After a stator is wound, each slot still has an open mouth and an empty lane between two coils that may belong to different phases. This piece closes the one and separates the other.

- Stack 50 mm long; slot liners stand out 2.5 mm at each end.
- The lane is 3 mm wide, along the slot's middle. On that line, measured from the motor's axis, the liner's floor lies at radius 55.1.
- The mouth is 3 mm wide. Beside it the liner's lips form a shallow V, 15° to each side, whose faces meet at radius 40.1. The lips are 3.1 mm apart.
- From 2.5 mm beyond the stack, the insulators' cheeks lie 1.05 mm above those lips and 3.4 mm apart.
- It goes in from the front after winding and must stop in the right place by itself. Up to 8 mm is free beyond each end of the stack.
- Varnished in place; class F winding. 144,000 a year.

I make head and separator as one moulding in PA6-GF30 V0, so each slot takes a single push.

The head is a shallow V, 7.6 mm wide and 0.9 mm thick, that follows the liner's lips and passes under the cheeks. It overlaps each lip by about 2.2 mm and can't fall through the mouth. On it stands a web 2 mm thick at its root, which leaves 0.5 mm on each side in the lane. The web reaches radius 54.7, just short of the liner's floor, and 1° of draft thins it toward the top.

The piece is 64 mm long. Its 7 mm beyond each end of the stack also keep the coils apart where they turn round the teeth. A heel at the front stands 2 mm above the web and stops on the liner's end. The leading end has 2 mm bevels on the head and one of 1.6 mm on the web, to find its way between the wires.

CAD program (OpenSCAD, mm):

```openscad
// Slot wedge. Z runs out from the motor's axis, X to the rear. The head shuts the slot's mouth, the web parts the two coils, and the heel stops on the liner's end.

$fn = 96;
eps = 0.01;

draft_out = 1;
teeth = 12;
sheet_t = 0.5;
sheets = 100;
stack = sheet_t * sheets;
shoe_back = 38.5;
yoke_face = 53.5;
liner_t = 0.25;
liner_proud = 2.5;
wedge_head_w = 7.6;
wedge_head_t = 0.9;
wedge_web = 2;
wedge_proud = 7;
wedge_heel = 2;
wedge_lead = 2;
corner_r = 0.4;

function lean(depth, angle) = abs(depth) * tan(angle);

// How far from the axis the liners' lips lie, at t beside a slot's middle.
function wedge_face(t) = (shoe_back + liner_t) / cos(180 / teeth) - lean(t, 180 / teeth);

half = stack / 2 + wedge_proud;
tip = wedge_head_w / 2;
top = yoke_face + 1.2;
chevron = [for (t = [-tip, 0, tip]) [t, wedge_face(t)]];

web_start = wedge_face(0) + wedge_head_t / 3;
heel_l = wedge_proud - liner_proud - 1;

// A prism that has a rounded rectangle at Z = start and narrows by the angle toward Z = end.
module drafted(length, width, r, start, end, angle) {
    hull()
        for (x = [-1, 1], y = [-1, 1])
            translate([x * (length / 2 - r), y * (width / 2 - r), start])
                cylinder(h = end - start, r1 = r, r2 = r - lean(end - start, angle));
}

module head() {
    difference() {
        rotate([90, 0, 90])
            linear_extrude(2 * half, center = true)
                polygon(concat(chevron, [for (i = [2:-1:0]) chevron[i] + [0, wedge_head_t]]));
        // lead-in chamfers at the rear corners
        for (side = [-1, 1])
            translate([half, side * tip, wedge_face(tip) - 1])
                cylinder(h = wedge_face(0) - wedge_face(tip) + wedge_head_t + 2, r = wedge_lead, $fn = 4);
    }
}

difference() {
    union() {
        head();
        // web
        drafted(2 * half - 0.4, wedge_web, corner_r, web_start, top, draft_out);
        // heel, sunk into the web by eps
        translate([-stack / 2 - liner_proud - heel_l / 2, 0, 0])
            drafted(heel_l, wedge_web - 0.6, corner_r, top - eps, top + wedge_heel, draft_out);
    }
    // chamfer on the web's rear top corner
    translate([half, 0, top])
        rotate([90, 0, 0])
            cylinder(h = 2 * wedge_web, r = wedge_lead, center = true, $fn = 4);
}
```
